This part joins a driven robot wheel to its gearhead. Measure everything outward from the shoulder on the gearhead's shaft, which is 17 mm across.

- Shaft: 12 mm in diameter, ending 30.5 mm out, with an M5 thread in its end.
- Key: 4 x 4 x 20 mm with round ends, from 1.5 to 21.5 mm out, standing 1.5 mm above the shaft.
- Wheel: a flat web 6 mm thick whose near face is 26.5 mm out. It has a 28.5 mm bore and six 5.5 mm holes on a 47.5 mm circle.

The torque peaks at 7.5 N m, both ways. One wheel may bear 155 N. It works in water and grit, and the wheel must come off with hand tools. We need 400 a year.

The part must centre the wheel, hold it square and pass on 7.5 N m. Everything but the keyway and the bolt holes is round, so I turn it from 6061-T6 bar, which is light and resists water.

A 58 mm flange, 6 mm thick, backs the web, and a 28.45 mm spigot centres it. Six 5.5 mm holes take M5 bolts. Behind the flange the boss shrinks to 24 mm, which leaves room for the bolt heads.

At the key, 7.5 N m is 1,250 N on 1.5 x 16 mm, or 52 MPa, which the alloy takes easily. The keyway runs right through so that it can be broached.

The hub is 31 mm long, 0.5 mm more than the shaft beyond its shoulder. A washer under the M5 end screw, 25 mm across and 2 mm thick, therefore presses on the hub and not on the shaft, and clamps it to the shoulder. An ordinary M5 washer won't do: at 10 mm across it would slip into the bore.

CAD program (FreeCAD, mm):

```python
"""Hub. z = 0 is the middle of the wheel's web and +z points outward; the shaft's shoulder lies at z = -29.5."""

import math
import FreeCAD as App
import Part
from FreeCAD import Vector

EDGE = 0.4  # lead-in on turned ends; the bore's is 0.3
CLEAR = {3: 3.4, 4: 4.5, 5: 5.5, 6: 6.6, 8: 9}
WHEEL_X = 199
GEARBOX_X = 100
HUB_SEAT_Z = 69.5
HUB_BORE = 12
KEY_W = 4
HUB_KEY_DEEP = 1.8
WEB_T = 6
CENTRE_BORE = 28.5
HUB_BOLT_R, HUB_FLANGE_D, HUB_FLANGE_T, HUB_BOSS_D, HUB_FACE = 23.75, 58, 6, 24, 1.5


def stepped(z, *steps, bore=False, edge=EDGE):
    """(diameter, z) points of a turned outline that starts at z and runs through steps (diameter, z of its end), with its corners broken."""
    way, points = -1 if bore else 1, []
    for k, (d, end) in enumerate(steps):
        opens = k == 0 or way * (d - steps[k - 1][0]) > 2 * edge
        closes = k == len(steps) - 1 or way * (d - steps[k + 1][0]) > 2 * edge
        points += [(d - way * 2 * edge, z), (d, z + edge)] if opens else [(d, z)]
        points += [(d, end - edge), (d - way * 2 * edge, end)] if closes else [(d, end)]
        z = end
    return points


def section(outside, inside):
    """Half the section of a round piece about z, between two lists of (diameter, z)."""
    points = [Vector(d / 2, 0, z) for d, z in outside + inside[::-1]]
    return Part.Face(Part.makePolygon(points + points[:1]))


def polar(r, degrees):
    return (r * math.cos(math.radians(degrees)), r * math.sin(math.radians(degrees)))


HUB_BACK = GEARBOX_X + HUB_SEAT_Z - WHEEL_X
HUB_OUTSIDE = stepped(HUB_BACK, (HUB_BOSS_D, -WEB_T / 2 - HUB_FLANGE_T), (HUB_FLANGE_D, -WEB_T / 2), (CENTRE_BORE - 0.05, HUB_FACE))
HUB_INSIDE = stepped(HUB_BACK, (HUB_BORE, HUB_FACE), bore=True, edge=0.3)
HUB_BOLTS = [polar(HUB_BOLT_R, 60 * k) for k in range(6)]

hub = section(HUB_OUTSIDE, HUB_INSIDE).revolve(Vector(0, 0, 0), Vector(0, 0, 1), 360)
keyway = Part.makeBox(HUB_BORE / 2 + HUB_KEY_DEEP, KEY_W, -3 * HUB_BACK, Vector(0, -KEY_W / 2, 1.5 * HUB_BACK))
hub = hub.cut(keyway)
for x, y in HUB_BOLTS:
    hub = hub.cut(Part.makeCylinder(CLEAR[5] / 2, HUB_FACE - HUB_BACK, Vector(x, y, HUB_BACK)))

result = hub
Part.show(result)
```
